- Pressure piece on top of a 10 kV outdoor bushing. It squeezes a rubber cone round the live stem, so that oil stays in, and shelters the cone from rain and sun.
- Datum: the top face of the bushing's insulator, whose neck is 40 mm across with a 2 mm edge radius.
- The cone is 24 mm across at that face and stands 2.5 mm above it when free. It must be pressed down to 1 mm.
- A 12 mm stem passes through. Its M12 thread begins 12 mm above the datum, but up to 10 mm higher or lower because fired insulators vary in length. The nut must always find thread, and the cone always plain stem.
- On top: a washer 24 mm across and 2.5 mm thick, and a nut tightened with 8 N m, or 8 / (0.2 × 0.012) = 3.3 kN.
- Air from -25 to 40 °C, for years.
- Three per transformer, 3,000 a year.

Pressed for years in sun and rain, this piece must neither creep nor weather. Glazed porcelain does neither. It is turned in clay, glazed and fired.

- **Straight load path.** The 24 mm washer lies over the 24 mm cone, with 19 mm of solid porcelain between them. The 3.3 kN therefore mostly compress it, which porcelain bears far better than bending. Under the washer they make 3,300 / 320 = 10 MPa.
- **Thickness of 19 mm.** It puts the nut's seat 22.5 mm above the insulator. The thread may then begin anywhere from 2 to 22 mm, and the nut still finds it while the cone stays on plain stem.
- **Skirt.** It reaches 4 mm down past the insulator's top face and keeps rain off the rubber. Its inside is 42 mm, 1 mm clear of the neck all round, as fired sizes vary.
- **Bore of 13 mm.** This gives the stem 0.5 mm all round.
- **Top edge rounded at 14 mm.** It sheds water and leaves a 25 mm flat for the washer.

CAD program (FreeCAD, mm):

```python
"""HV cap. The origin is on the face that presses the cone."""

import math

import FreeCAD as App
import Part
from FreeCAD import Vector

HV_NECK_D = 40
HV_TOP = 245
HV_CAP_D, HV_CAP_TOP = 53, 265
STEM = 12  # stud M12
CAP_GAP = 1
CAP_PLAY = 1


def line(a, b):
    """A straight edge in the XZ plane."""
    return Part.LineSegment(Vector(a[0], 0, a[1]), Vector(b[0], 0, b[1])).toShape()


def corner(u, v, radius, start, end):
    """A rounding in the XZ plane about the centre (u, v), between two angles in degrees."""
    points = []
    for angle in (start, (start + end) / 2, end):
        a = math.radians(angle)
        points.append(Vector(u + radius * math.cos(a), 0, v + radius * math.sin(a)))
    return Part.Arc(*points).toShape()


r, skirt, drop, top = HV_CAP_D / 2, HV_NECK_D / 2 + 1, 5, HV_CAP_TOP - HV_TOP - CAP_GAP
bore = (STEM + CAP_PLAY) / 2
rim_round, top_round = 3, 14

profile = Part.Wire([
    line((bore, 0), (skirt, 0)),
    line((skirt, 0), (skirt, -drop)),
    line((skirt, -drop), (r - rim_round, -drop)),
    corner(r - rim_round, -drop + rim_round, rim_round, -90, 0),
    line((r, -drop + rim_round), (r, top - top_round)),
    corner(r - top_round, top - top_round, top_round, 0, 90),
    line((r - top_round, top), (bore, top)),
    line((bore, top), (bore, 0)),
])
piece = Part.Face(profile).revolve(Vector(0, 0, 0), Vector(0, 0, 1), 360)

result = piece
Part.show(result)
```
